Two identical discs clamp a packed filter bed inside a steel tube, one below and one above, and let helium through.

- Tube: 139 mm bore, mild steel. The lower disc is fixed flush with its lower end, where there is no ledge.
- A ring of 139 mm outside and 135 mm inside diameter bears on the upper disc's rim.
- Glass wool lies against one disc and felt against the other; both must be held flat right out to the wall.
- The packing presses on each disc with 300 N, spread evenly.
- The gas reaches the bed through a 12 mm bore, and the disc must add no noticeable resistance.
- Thickness: 3 mm at most.
- Needed: 6,000 a year.

A flat disc of 2 mm S235 does both jobs, and one progressive die pierces and blanks it. At 138.6 mm it slips into the bore with 0.2 mm all round.

It has 199 holes of 5 mm, staggered at 8 mm pitch. Together they open 3,900 mm², about 35 times the area of the 12 mm bore, so the disc does not throttle the gas. The webs are 3 mm wide, one and a half times the thickness, which suits the punches.

The holes stop at least 9.1 mm short of the edge. That solid rim seats the ring above, takes tack welds to the tube below, and keeps gas from rising straight along the wall.

Treated as a solid disc supported at its edge, it sees about 30 MPa from 300 N. Only 3 mm in every 8 is metal along a row, which raises this to about 80 MPa, a third of yield. Tumbling removes the burrs.

The model, in CadQuery:

```python
"""Perforated plate."""

from math import hypot, radians, sin
import cadquery as cq

CAP_D = 152
WALL = 3
LAP_PLAY = 1
SHELL_D = CAP_D - 2 * WALL - LAP_PLAY  # no stock tube: rolled, seam welded flush at the back, and sized
SHELL_BORE = SHELL_D - 2 * WALL
PLATE_D, PLATE_T = SHELL_BORE - 0.4, 2  # slips into the sized bore; flat, to clamp wool and felt out to the wall
PERF_D, PERF_PITCH, PERF_FIELD_D = 5, 8, 116


def perforations():
    """Centres of the plate's holes, staggered at 60 degrees."""
    steps = range(-PERF_FIELD_D // PERF_PITCH, PERF_FIELD_D // PERF_PITCH)
    grid = [((i + j % 2 / 2) * PERF_PITCH, j * PERF_PITCH * sin(radians(60))) for j in steps for i in steps]
    return [at for at in grid if hypot(*at) <= PERF_FIELD_D / 2]


plate = (
    cq.Workplane("XY")
    .circle(PLATE_D / 2)
    .pushPoints(perforations())
    .circle(PERF_D / 2)
    .extrude(PLATE_T)
)

result = plate
```
